- Job: catch the notch in a wire insert's leading coil, drag the coil round, and duck under the wire when the insert goes on or the tool backs out.
- Datum: the mandrel's nose face and axis; heights are toward the slot's mouth.
- Slot: 1.7 mm wide, 0.9 to 25.4 mm from the nose, round ends, floor at −0.8. Above height 2 its front is squared to 0.6 mm, with 0.5 mm corners.
- Pivot: 2 mm spring pin across the slot, at 13.8 mm, height 1.5.
- Spring: 1.4 mm outside, at 8 mm, standing on −2.8; 4 mm long at 1.9 N.
- Thread grooves cross the slot at 1, 2.5 and 4 mm, root radius 4.05. The notch is driven at 4 mm.
- Tightest wire bore 8.38 mm; the surrounding hole's core 10.3 mm.
- Two M10 nuts sit on the mandrel's thread behind the insert; as set, the front one covers the slot from 18.5 mm.
- 220 N sideways at the notch; must slide dry.
- 2,000 a year, no dies.

The wire has to sink the hook unaided, and without oil. Ramps at 37° slide up to a friction of nearly 0.5, but over half of a 1.6 mm blade they lift only 0.60 mm. So two teeth share the lift: a pilot at height 4.55 sinks the lead tooth at 5.0, which sinks the hook at 4.77. The lead tooth stays inside the hole's 5.15 mm core radius.

The hook's driving face is undercut 10°, which makes it nearly radial; its other side is a release ramp. A heel on the slot floor sets the rest height, and the toe stops the swing at 5°.

O1 is laser-cut from 2 mm sheet, hardened to 58 HRC and ground on the sides, heel and head. The pivot hole is 2.15 mm, so the spring pin can't grip it. A 2 mm wide seat takes the spring. The tail falls away to height 2.2, so it stays under the thread when the hook ducks.

The model, in CadQuery:

```python
"""Pawl."""

from math import cos, radians, sin, tan
import cadquery as cq

ROOT_D = 8.1
SLOT_W = 1.7
SLOT_FLOOR = -0.8
PIN_X, PIN_Z = 1.5, 13.8
SPRING_Z = 8
POCKET_FLOOR = -2.8
SPRING_FITTED = 4
PAWL_T, PAWL_TIP, HEAD_END, TAIL_START = 1.6, 1.8, 6, 18
HOOK_Z, HOOK_L = 4, 1.5  # the hook stands in the middle of a thread groove
HOOK_FOOT = 5.25  # its back falls away ahead of the insert's second coil
HOOK_RAKE = 10  # degrees of undercut, which make the driving face radial
PILOT_X, LEAD_X, HOOK_X = 4.55, 5, 4.77  # heights over the axis, all inside the tapped hole's 10.3 core
PAWL_BACK = 3.5  # under the thread root
RAMP_ANGLE = 37  # degrees; the ramps slide dry, up to a friction of nearly 0.5
LEAD_CHAMFER = 0.2
PILOT_TIP, PILOT_W, PILOT_TAPER, CHIN_X = 1, 1.3, 0.4, 3  # the pilot tooth overhangs the blade's front, high in the slot
PAWL_L, TAIL_X, HEEL_L, BELLY_GAP = 22, 2.2, 2, 0.2  # the tail falls away to swing clear of insert and nuts
PIVOT_D, PIVOT_CHAMFER = 2.15, 0.15  # pivot hole with a lead-in, wider than any hole that the spring pin grips
PIVOT_X = PIN_X + 0.05  # set outward, as the spring holds the hole's floor side against the pin
SEAT_W, SEAT_R = 2, 0.2  # spring seat
PAWL_SWING = 5  # degrees to the toe's stop; the tightest insert takes 4.3
SEAT_X = POCKET_FLOOR + SPRING_FITTED
HOOK_FRONT, HOOK_REAR = HOOK_Z - HOOK_L / 2, HOOK_Z + HOOK_L / 2
RAMP_H, ROOT_X = PAWL_T / 2 * tan(radians(RAMP_ANGLE)), ROOT_D / 2
TEETH = [(PILOT_X, PILOT_TIP, PAWL_TIP), (LEAD_X, PAWL_TIP, HOOK_FRONT)]  # ridge, front, rear
HOOK_EDGE, HOOK_RIDGE = (HOOK_X, -PAWL_T / 2), (ROOT_X + RAMP_H, 0)
HOOK_ROOT = (ROOT_X, (HOOK_X - ROOT_X) * tan(radians(HOOK_RAKE)) - PAWL_T / 2)


def pawl_outline():
    """x and z of the blade's corners. The heel stops it on the slot's floor at rest, the toe when it is pressed."""
    end, swing = PAWL_TIP + PAWL_L, radians(PAWL_SWING)
    toe = PIN_X + (SLOT_FLOOR - PIN_X + (PIN_Z - PAWL_TIP) * sin(swing)) / cos(swing)
    return [(toe, PAWL_TIP), (CHIN_X, PAWL_TIP), (CHIN_X + PAWL_TIP - PILOT_TIP, PILOT_TIP), (PILOT_X, PILOT_TIP),
            (PILOT_X, PAWL_TIP), (LEAD_X - LEAD_CHAMFER, PAWL_TIP), (LEAD_X, PAWL_TIP + LEAD_CHAMFER), (LEAD_X, HOOK_FRONT),
            (HOOK_X, HOOK_FRONT), (HOOK_X, HOOK_REAR), (ROOT_X, HOOK_FOOT),
            (PAWL_BACK, HEAD_END), (PAWL_BACK, TAIL_START), (TAIL_X, end),
            (SLOT_FLOOR, end), (SLOT_FLOOR, end - HEEL_L), (SLOT_FLOOR + BELLY_GAP, PIN_Z)]


seat = (
    cq.Workplane("XY", origin=(SEAT_X - SPRING_FITTED / 2, 0, SPRING_Z))
    .box(SPRING_FITTED, PAWL_T, SEAT_W)
    .edges("|Y").fillet(SEAT_R)
)
pawl = (
    cq.Workplane("XZ")
    .polyline(pawl_outline()).close()
    .moveTo(PIVOT_X, PIN_Z).circle(PIVOT_D / 2)
    .extrude(PAWL_T / 2, both=True)
    .faces("<Y").edges("%CIRCLE").chamfer(PIVOT_CHAMFER)
    .cut(seat)
)

# Pilot and lead tooth are ramped on both sides, so that neither catches the wire's ends or notches, going on or backing out
for ridge, front, rear in TEETH:
    ramp = (
        cq.Workplane("XY", origin=(0, 0, front))
        .polyline([(ridge, 0), (ridge + RAMP_H, PAWL_T / 2), (ridge - RAMP_H, PAWL_T / 2)]).close()
        .extrude(rear - front)
    )
    pawl = pawl.cut(ramp).cut(ramp.mirror("XZ"))

# Hook: release ramp on one side, undercut driving face on the other
hook_relief = (
    cq.Workplane("XY", origin=(0, 0, HOOK_FRONT))
    .polyline([(ROOT_X, -SLOT_W / 2), (LEAD_X, -SLOT_W / 2), (LEAD_X, SLOT_W / 2), (ROOT_X, SLOT_W / 2),
               (ROOT_X, PAWL_T / 2), HOOK_RIDGE, HOOK_EDGE, HOOK_ROOT]).close()
    .extrude(HEAD_END - HOOK_FRONT)
)
pawl = pawl.cut(hook_relief)

# The tip's corners clear those of the slot
corner = (
    cq.Workplane("YZ")
    .polyline([(PILOT_W / 2, PILOT_TIP), (PAWL_T / 2, PILOT_TIP), (PAWL_T / 2, PILOT_TIP + PILOT_TAPER)]).close()
    .extrude(LEAD_X)
)
pawl = pawl.cut(corner).cut(corner.mirror("XZ"))

result = pawl
```
